Each wheel of a small combat robot turns on a fixed axle that must come out from the side, with one hand tool, so that a wheel can be changed between matches. Take the outer face of the plastic inner chassis as zero. An M4 threaded insert, 4 mm long, sits in a 4 mm wall behind that face, and a 5 mm bore in the metal flank runs from 25.5 to 34.5 mm. Between them the wheel runs on two plain bushes of 5 mm bore, its tyre centred at 16 mm. In a landing the tyre takes 670 N. Nothing may stand out of the flank, which meets opponents. Four are needed a year.

With support at both ends, 670 N at the tyre's centre bends the axle by at most 670 × 16 × 9.5 / 25.5 = 4.0 N m. On a 4.98 mm diameter that is 330 MPa, so I use 42CrMo4, turned, hardened and tempered, then ground for the bushes. The diameter slides through the flank's bore. An M4 stud, 4 mm long, screws into the insert, and a relief 3 mm across behind its thread lets the shoulder seat squarely on the insert. That relief is the thinnest section, so it has to be tested in a landing. The body is 33.5 mm long, so its end stays 1 mm inside the flank, safe from blows. A 2.5 mm hex socket, 3 mm deep, takes the key from outside. The stud goes in with thread lock, since the drag of the turning wheel could otherwise unscrew the axle until it stands out of the flank.

CAD program (build123d, mm):

```python
"""Axle."""

from build123d import *

SLIP = 0.02  # off a shaft that slides into a reamed hole
FLANK_X = 94.5
INNER_X = 60  # the inner chassis's outer face; this and FLANK_X are measured from the robot's middle
AXLE_D = 5  # the flank's hole, through which the axle draws out, is set on the wheel's axis
AXLE_L, AXLE_STUD_L, AXLE_RELIEF = FLANK_X - 1 - INNER_X, 4, (3, 1.1)  # its M4 stud screws into the inner chassis's insert
AXLE_KEY, AXLE_KEY_DEPTH = 2.5, 3
BASE = (Align.CENTER, Align.CENTER, Align.MIN)
HUNG = (Align.CENTER, Align.CENTER, Align.MAX)
AXLE_R = (AXLE_D - SLIP) / 2

with BuildPart() as axle:
    Cylinder(AXLE_R, AXLE_L, align=BASE)
    Cylinder(4 / 2, AXLE_STUD_L, align=HUNG)
    chamfer(axle.edges().group_by(Axis.Z)[0], 0.5)
    chamfer(axle.edges().filter_by(GeomType.CIRCLE).group_by(SortBy.RADIUS)[-1], 0.2)
    with BuildSketch():  # the thread's relief
        Circle(4 / 2)
        Circle(AXLE_RELIEF[0] / 2, mode=Mode.SUBTRACT)
    extrude(amount=-AXLE_RELIEF[1], mode=Mode.SUBTRACT)
    with BuildSketch(Plane.XY.offset(AXLE_L)):
        RegularPolygon(AXLE_KEY / 2, 6, major_radius=False)
    extrude(amount=-AXLE_KEY_DEPTH, mode=Mode.SUBTRACT)
    with Locations((0, 0, AXLE_L)):
        Hole(AXLE_KEY / 2 - 0.05, AXLE_KEY_DEPTH + 1)

result = axle.part
```
